- Covers the open top of a lifting beam's battery box; taken off for service.
- Box: two walls, 254 mm over their outer faces. End plates stand with their outer faces 454 mm either side of the middle.
- Heights count from the walls' top edge. A 6 mm sponge seal lies on it and should be squeezed to 4 mm.
- Battery straps inside rise to +1 mm and must not be touched.
- Threads: M6 in each wall's outer face, 8 mm below the top edge, 140 and 420 mm either side of the middle.
- Switches on the end plates need shelter from rain: cover at least 10 mm beyond each plate.
- The batteries give off hydrogen on charge. It leaves under the lid, over the end plates, which end level with the walls and carry no seal: at least 8 cm² must stay open there.
- Slack chains and steel hooks drop on it daily.
- Rain and frost; 100 needed a year.

Chains would soon scrape through paint, so the lid is bare stainless steel 304, 2 mm thick. It is laser-cut flat and folded twice, which needs no tool of its own.

The result is a channel 260 mm wide. That leaves 1 mm beside each wall, while the flanges keep rain off the seal. With 0.4 mm it would be too tight to slide on surely: the welded box may come out 1 mm wide, its paint adds some 0.2 mm and the folds may stand 0.5 mm close, 1.7 mm in all against 0.8 mm of play. The 2 mm of play it has leaves 0.3 mm even then. The flanges are 26 mm deep, so 12 mm of sheet remains below the screw line.

On the squeezed seal the underside sits 4 mm above the walls and 3 mm clear of the straps. The screw holes lie 14 mm below the top face to match. They are 7 mm across for M6 screws, which allows for the folds and the seal's squeeze.

A length of 940 mm covers 16 mm beyond each end plate. The ends stay open, so no corners need welding and the hydrogen gets out: the 4 mm gap over each end plate, 230 mm wide between the seal's strips, gives 9.2 cm². The lower flange corners are rounded 8 mm for the hands that lift it.

The part in build123d (millimetres):

```python
"""Lid. Its top face lies at z = 0."""

from build123d import *

BEAM_W = 254
LID_L, LID_T, LID_R, LID_PLAY, LID_FLANGE, LID_CORNER = 940, 2, 2, 1, 26, 8
LID_W = BEAM_W + 2 * (LID_PLAY + LID_T)
LID_SCREW_PITCH = 280
LID_SCREWS = 4
LID_SCREW_DOWN = 14
LID_HOLE = 7
LID_SCREW_X = [(k - (LID_SCREWS - 1) / 2) * LID_SCREW_PITCH for k in range(LID_SCREWS)]


def channel(width, height, thickness, radius):
    """The section of a folded U, its back on the x axis."""
    with BuildSketch() as section:
        RectangleRounded(width, 2 * height, radius + thickness, align=(Align.CENTER, Align.MIN))
        with Locations((0, thickness)):
            RectangleRounded(width - 2 * thickness, 2 * height, radius, align=(Align.CENTER, Align.MIN), mode=Mode.SUBTRACT)
        Rectangle(width, height, align=(Align.CENTER, Align.MIN), mode=Mode.INTERSECT)
    return section.sketch


with BuildPart() as lid:
    with BuildSketch(Plane.YZ):
        add(channel(LID_W, LID_FLANGE, LID_T, LID_R), rotation=180)
    extrude(amount=LID_L / 2, both=True)
    fillet(lid.edges().filter_by(Axis.Y).group_by(Axis.Z)[0], LID_CORNER)
    with BuildSketch(Plane.XZ):
        with Locations(*[(x, -LID_SCREW_DOWN) for x in LID_SCREW_X]):
            Circle(LID_HOLE / 2)
    extrude(amount=LID_W, both=True, mode=Mode.SUBTRACT)

result = lid.part
```
